Design the left wall of a sealed inspection robot's hull; 60 a year, splashed and dusty. Datum: outer face, midway between axles, on the axle line; x rearward, y up, depth inward.

- Shell: 2 mm sheet, bonded on, starting 4.1 deep. Its outside runs through (103.5, -25), (103.5, 28.5), (-114.8, 28.5), (-121, -6.5), (-102.5, -25), corners R4. Underneath it is open for |x| < 94.5.
- Axle cartridges at (±67.5, 1.5): flange 45 x 3, flush; pilot 30 to 11.5 deep, with 1.5 O-ring; body 29; three M3 on 39, one at the top. Each wheel puts 150 N 36 mm outside the face.
- Bars 8 square at (±18.5, 16), ending 4.5 deep, M3 from outside, 4 x 1 O-rings.
- Posts 6 diameter at (±18.5, -16), 3 deep, M3 reaching 9.5.
- Bottom cover on y = -25: M3 at x = ±31 and ±89, 11 deep; gasket to 15.5 deep.
- Cable combs 3 thick at x = ±44.5, 5 high, to 13.3 deep.

Every accurate position in the hull wall meets here, so I mill it from 6061. The plate is 6 mm thick, with pockets down to a 2 mm web where nothing is fastened.

The wheel's moment, 150 × 36 = 5,400 N mm, goes in at the cartridges. Round each bore a boss runs to 13 mm deep, which lengthens the pilot's seat, and lobes on it back the three screws. The flange sits in a 45.4 mm recess, with the O-ring's gland in its floor.

For the shell, the edge steps in 2.5 mm: 2 for the sheet and 0.5 for sealant. The outside edge is rounded R4 down to the seam.

A ledge along the bottom reaches 15.5 mm deep and gives the gasket its land. It is 4.5 mm high, rising to pads of 10 mm and more round the blind threads and comb grooves. Only the cartridges and the two bar screws go right through, each with an O-ring. The bars sit in pockets, so they can't turn while their screws are tightened.

The part in CadQuery (millimetres):

```python
"""Left side plate. x runs to the rear, y up, and z = 0 is the outer face. Only the cartridges and the bridges' screws pass through it, each in an O-ring."""

import math
import cadquery as cq

WHEELBASE = 135
AXLE_Y = WHEELBASE / 2
LEAD_IN = 0.3
HALF_W = 52.5
TOP, BOTTOM, CREASE = 28.5, -25, -6.5
NOSE, TAIL = -121, 103.5
TILT = 10  # the front face, and the camera in it, look upward
CHIN = NOSE + (CREASE - BOTTOM)  # foot of the 45 degree chamfer
BROW = NOSE + (TOP - CREASE) * math.tan(math.radians(TILT))
SHEET, BEND_R, EDGE_R = 2, 2, 4
SIDE_T, SIDE_WEB = 6, 2
INNER_X = HALF_W - SIDE_T
SEAT_PLAY = 0.5  # room for the bends' scatter, the powder and the sealant between shell and side plate
LEDGE_X, LEDGE_END, LEDGE_H, PAD_W, PAD_H, POST_PAD_H = 37, 93.5, 4.5, 9, 10, 13.5
BOSS_X, BOSS_D, BOSS_LOBE_R = 39.5, 35, 3.5
CORNER_R, FINE_R, SEAT_R = 3.5, 1.7, 1.5
POST_Y, POST_Z = 18.5, 16
MIDDLE_ROW, END_ROW, BOTTOM_THREAD = 31, LEDGE_END - PAD_W / 2, 5.5
BOTTOM_ROWS = (-END_ROW, -MIDDLE_ROW, MIDDLE_ROW, END_ROW)
BOTTOM_OUTER_X = 41.5
M3_CLEAR = 3.4
CORE = {3: 2.5, 4: 3.3}
RUN_OUT = 2  # of a blind hole, past its thread
CORD_ROOM = 1.15
FINE_CORD_ROOM = 0.75
BRIDGE_W = 8
BRIDGE_END_X = 48
BRIDGE_POCKET = (BRIDGE_W + 0.2, BRIDGE_W + 2.6, SEAT_R)
BRIDGE_GLAND = 6
ECCENTRIC = 1.5
PILOT_D = 30
GLAND_DEPTH = 2.4
SEAL_LEAD = 0.5
HOUSING_GLAND = PILOT_D + 2 * CORD_ROOM
HOUSING_FLANGE_T = 3
RECESS_D = 45.4
RECESS_X = HALF_W - HOUSING_FLANGE_T
HOUSING_PCD = 39
HOUSING_ANGLES = (90, 210, 330)
HOUSING_THREAD = 6
POST_SOCKET_D = 6.2
POST_SOCKET = 3
POST_THREAD = 7.5
COMB_Y = 44.5
COMB_TAB_H, COMB_GROOVE_W, COMB_GROOVE_DEPTH = 5, 3.3, 2.5  # its tabs slide up into the ledges, and the gasket shuts them in


def polar(d, angles):
    return [(d / 2 * math.cos(math.radians(a)), d / 2 * math.sin(math.radians(a))) for a in angles]


def level(z):
    return cq.Workplane("XY", origin=(0, 0, z))


def hull_outline(inset=0):
    """The hull from the side, as (x, y)."""
    points = [(TAIL, BOTTOM), (TAIL, TOP), (BROW, TOP), (NOSE, CREASE), (CHIN, BOTTOM)]
    outline = cq.Wire.makePolygon([cq.Vector(x, y, 0) for x, y in points], close=True)
    outline = outline.fillet2D(BEND_R + SHEET, outline.Vertices())
    if inset:
        outline = outline.offset2D(-inset)[0]
    return cq.Workplane("XY").newObject([outline]).toPending()


def boss_outline():
    """A ring round an axle cartridge, with a lobe behind each screw."""
    return (
        cq.Sketch()
        .circle(BOSS_D / 2)
        .push(polar(HOUSING_PCD, HOUSING_ANGLES))
        .circle(BOSS_LOBE_R)
        .reset()
        .clean()
        .vertices()
        .filter(lambda v: abs(math.hypot(v.X, v.Y) - BOSS_D / 2) < 0.001 and abs(v.Y) > 1)
        .fillet(FINE_R)
        .reset()
    )


def blind_thread(part, face, places, d, depth):
    """A tapped hole with its run-out, at each of the places on the face."""
    part = part.copyWorkplane(face).pushPoints(places).hole(d, depth)
    return part.copyWorkplane(face).pushPoints(places).hole(CORE[d], depth + RUN_OUT)


seat_y, cartridges = BOTTOM + SHEET + SEAT_PLAY, [(-AXLE_Y, ECCENTRIC), (AXLE_Y, ECCENTRIC)]
plate = (
    hull_outline()
    .extrude(-SIDE_T)
    .faces(">Z")
    .edges()
    .fillet(EDGE_R)
    .cut(level(-EDGE_R).rect(4 * TAIL, 4 * TAIL).extrude(-SIDE_T))
)

# Seat for the shell; the bead of sealant on it runs on round the ends of the ledge
seat = (
    hull_outline(SHEET + SEAT_PLAY)
    .extrude(EDGE_R - SIDE_T)
    .translate((0, 0, -EDGE_R))
    .union(level(-EDGE_R).center(0, BOTTOM + LEDGE_H / 2).rect(2 * LEDGE_END, LEDGE_H).extrude(EDGE_R - SIDE_T))
    .edges("|Z")
    .filter(lambda e: abs(e.Center().x - LEDGE_END) < 0.001 and abs(e.Center().y - seat_y) < 0.001)
    .fillet(SEAT_R)
)
plate = plate.union(seat)

# Ledge for the bottom plate, with pads round the blind holes
half = [
    (LEDGE_END, BOTTOM),
    (LEDGE_END, BOTTOM + PAD_H),
    (LEDGE_END - PAD_W, BOTTOM + PAD_H),
    (LEDGE_END - PAD_W, BOTTOM + LEDGE_H),
    (COMB_Y + PAD_W / 2, BOTTOM + LEDGE_H),
    (COMB_Y + PAD_W / 2, BOTTOM + PAD_H),
    (POST_Y + PAD_W / 2, BOTTOM + PAD_H),
    (POST_Y + PAD_W / 2, BOTTOM + POST_PAD_H),
    (POST_Y - PAD_W / 2, BOTTOM + POST_PAD_H),
    (POST_Y - PAD_W / 2, BOTTOM + LEDGE_H),
]
ledge = (
    level(-SIDE_T)
    .polyline(half + [(-x, y) for x, y in reversed(half)])
    .close()
    .extrude(LEDGE_X - INNER_X)
    .edges("|Z")
    .filter(lambda e: e.Center().y > BOTTOM + 1)
    .fillet(FINE_R)
)
plate = plate.union(ledge)
boss = cq.Workplane("XY").placeSketch(boss_outline()).extrude(BOSS_X - INNER_X)
for x, y in cartridges:
    plate = plate.union(boss.translate((x, y, -SIDE_T)))

# Pockets that save weight
bridges = [(-POST_Y, POST_Z), (POST_Y, POST_Z)]
pockets = (
    level(-SIDE_WEB)
    .polyline([(-42, -9), (42, -9), (42, 22), (-42, 22)])
    .close()
    .polyline([(-113, -6), (-106, -12), (-93, -12), (-93, 22), (-108, 22)])
    .close()
    .extrude(SIDE_WEB - SIDE_T)
    .cut(
        cq.Workplane("XY")
        .pushPoints([(-POST_Y, TOP), (POST_Y, TOP)])
        .rect(13, 2 * (TOP - POST_Z + 8))
        .extrude(-2 * SIDE_T)
    )
    .edges("|Z")
    .fillet(CORNER_R)
)
plate = plate.cut(pockets)

# Each cartridge: recess for its flange, gland for its O-ring, H7 bore for its pilot, three blind holes
plate = (
    plate.copyWorkplane(level(0))
    .pushPoints(cartridges)
    .hole(RECESS_D, HOUSING_FLANGE_T)
    .copyWorkplane(level(-HOUSING_FLANGE_T))
    .pushPoints(cartridges)
    .cskHole(HOUSING_GLAND, HOUSING_GLAND + 2 * SEAL_LEAD, 90, GLAND_DEPTH)
    .copyWorkplane(level(-HOUSING_FLANGE_T - GLAND_DEPTH))
    .pushPoints(cartridges)
    .cskHole(PILOT_D, PILOT_D + 2 * LEAD_IN, 90, RECESS_X - BOSS_X)
)
screws = [(x + dx, y + dy) for x, y in cartridges for dx, dy in polar(HOUSING_PCD, HOUSING_ANGLES)]
plate = blind_thread(plate, level(-HOUSING_FLANGE_T), screws, 3, HOUSING_THREAD)

# Each bridge: a pocket that keeps it from turning, with an O-ring round the screw in its floor
plate = (
    plate.copyWorkplane(level(0))
    .pushPoints(bridges)
    .hole(M3_CLEAR, SIDE_T)
    .cut(level(BRIDGE_END_X - HALF_W).pushPoints(bridges).circle(BRIDGE_GLAND / 2).extrude(FINE_CORD_ROOM))
    .cut(
        level(-SIDE_T)
        .pushPoints(bridges)
        .rect(*BRIDGE_POCKET[:2])
        .extrude(BRIDGE_END_X - INNER_X)
        .edges("|Z")
        .fillet(BRIDGE_POCKET[2])
    )
)

# Sockets for the guide posts, grooves for the combs, and the bottom plate's holes
posts = [(-POST_Y, -POST_Z), (POST_Y, -POST_Z)]
plate = (
    plate.copyWorkplane(level(0))
    .pushPoints(posts)
    .cskHole(POST_SOCKET_D, POST_SOCKET_D + 2 * LEAD_IN, 90, POST_SOCKET)
)
plate = blind_thread(plate, level(-POST_SOCKET), posts, 3, POST_THREAD)
plate = plate.cut(
    level(LEDGE_X - HALF_W)
    .pushPoints([(-COMB_Y, BOTTOM), (COMB_Y, BOTTOM)])
    .slot2D(2 * (COMB_TAB_H - 0.5) + COMB_GROOVE_W, COMB_GROOVE_W, 90)
    .extrude(COMB_GROOVE_DEPTH)
)
underside = cq.Workplane("XZ", origin=(0, BOTTOM, BOTTOM_OUTER_X - HALF_W))
plate = blind_thread(plate, underside, [(y, 0) for y in BOTTOM_ROWS], 3, BOTTOM_THREAD)

result = plate
```
